Magnet body of a spring-applied motor brake. Datum: the pole face, z = 0; angles anticlockwise, looking at that face.

- Coil: 62.4 to 83.6 mm across, 14 high, its top 1 mm below the face; 24 V, 30 W; two 1.5 mm leads leave at the rim at 120°.
- Armature: 108 across, 0.2 mm away. It must be pulled in against 1500 N.
- Twelve springs at radius 48, from 15° in steps of 30°: 8 mm outside, 17.2 long when fitted.
- Three guide sleeves at radius 49, at 28°, 150°, 270°: spigots 6 x 2.5, and M4 screws.
- Mounting: the back lies on an aluminium seat, between nibs 108.06 across; three M5 x 30 from the pole side at radius 49, at 92°, 210°, 330°.
- A 42 mm toothed hub passes through during assembly.
- The back also supports a wave spring, 44 to 51.5 across, 150 N.
- 3,000 a year.

This piece carries flux, so it is mild steel, S235, turned from a sawn slice. The coil's groove, pockets and axial holes are then milled from the pole face in one setting, which keeps them true to each other.

It is 22 mm thick. The groove, 15 mm deep, leaves a 7 mm back. At the inner pole that passes flux through 2π × 31 × 7 = 1360 mm², close to the pole's own 1500 mm², so neither chokes the other.

The 44 mm bore lets the hub's teeth through with 1 mm to spare and still backs the wave spring. Spring pockets are 8.5 mm wide and 17 mm deep, which with the 0.2 mm gap gives the fitted length.

Reamed seats, 3 mm deep, locate the sleeves, with M4 threads under them. A 4 mm hole leads the coil's wires out through the rim, between two spring pockets. The flat back passes heat to the seat. Thin zinc plating keeps off rust.

CAD program (CadQuery, mm):

```python
"""Brake body. z = 0 is the pole face."""

from math import cos, radians, sin, tan
import cadquery as cq

LEAD = 0.5  # lead-in chamfer
CLEAR = {3: 3.4, 4: 4.5, 5: 5.5}  # clearance holes
PITCH = {3: 0.5, 4: 0.7, 5: 0.8, 6: 1.0, 12: 1.75}
BRAKE_D = 108
BRAKE_BORE = 44
BRAKE_T = 22
COIL_GROOVE, LEAD_HOLE, LEAD_HOLE_AT, LEAD_HOLE_ANGLE = (31, 42, 15), 4, 11, 240  # inner and outer radius, depth; the leads leave by the rim
POST_R = 49
POST_THREAD = 11.5
POST_SPIGOT = (6, 2.5)
POST_SEAT = 3
POST_ANGLES = (90, 210, 332)
BRAKE_SCREW_ANGLES = (30, 150, 268)
SPRING = dict(count=12, r=48, wire=1.5, outer=8, coils=7, free=22.2, pocket=8.5, depth=17)  # 120 N each: 35 N m at a friction of 0.3


def polar(r, angle):
    return r * cos(radians(angle)), r * sin(radians(angle))


def from_behind(places):
    """Places as they lie on a piece that is turned over about x."""
    return [(x, -y) for x, y in places]


POSTS = [polar(POST_R, a) for a in POST_ANGLES]
BRAKE_SCREWS = [polar(POST_R, a) for a in BRAKE_SCREW_ANGLES]
SPRINGS = [polar(SPRING["r"], (k + 0.5) * 360 / SPRING["count"]) for k in range(SPRING["count"])]


def revolved(points):
    """Half a section, as radius and z, revolved about z."""
    return cq.Workplane("XZ").polyline(points).close().revolve(360, (0, 0, 0), (0, 1, 0))


def ring_section(bore, out, length, lead=LEAD, edge=LEAD):
    """A ring from z = 0 down, with its four edges broken."""
    r, R = bore / 2, out / 2
    return [(r + lead, 0), (R - edge, 0), (R, -edge), (R, edge - length), (R - edge, -length), (r + lead, -length), (r, lead - length), (r, -lead)]


def blind_hole(d, depth):
    """A tapped hole from z = 0 down: the thread at its major diameter, then the tap drill and its point."""
    core, drilled = (d - PITCH[d]) / 2, depth + 2 * PITCH[d]
    return revolved([(0, 0), (d / 2, 0), (d / 2, -depth), (core, -depth), (core, -drilled), (0, -drilled - core * tan(radians(20)))])


BRAKE_BLANK = ring_section(BRAKE_BORE, BRAKE_D, BRAKE_T)
POST_LEAD = 0.3

inner, outer, depth = COIL_GROOVE
part = (
    revolved(BRAKE_BLANK)
    .copyWorkplane(cq.Workplane("XY"))
    .circle(outer)
    .circle(inner)
    .cutBlind(-depth)
    .pushPoints(from_behind(SPRINGS))
    .circle(SPRING["pocket"] / 2)
    .cutBlind(-SPRING["depth"])
    .pushPoints(from_behind(BRAKE_SCREWS))
    .hole(CLEAR[5])
)

# Reamed seats for the sleeves, with the threads under them
part = (
    part.pushPoints(from_behind(POSTS))
    .cskHole(POST_SPIGOT[0], POST_SPIGOT[0] + 2 * POST_LEAD, 90, depth=POST_SEAT)
    .pushPoints(from_behind(POSTS))
    .circle(POST_SPIGOT[0] / 2 - 0.1)
    .cutBlind(-(POST_SEAT + 0.6))
)
thread = blind_hole(4, POST_THREAD)
for x, y in from_behind(POSTS):
    part = part.cut(thread.translate((x, y, 0)))

lead_hole = (
    cq.Workplane("YZ", origin=(outer - 2, 0, -LEAD_HOLE_AT))
    .circle(LEAD_HOLE / 2)
    .extrude(BRAKE_D / 2)
    .rotate((0, 0, 0), (0, 0, 1), -LEAD_HOLE_ANGLE)
)

result = part.cut(lead_hole)
```
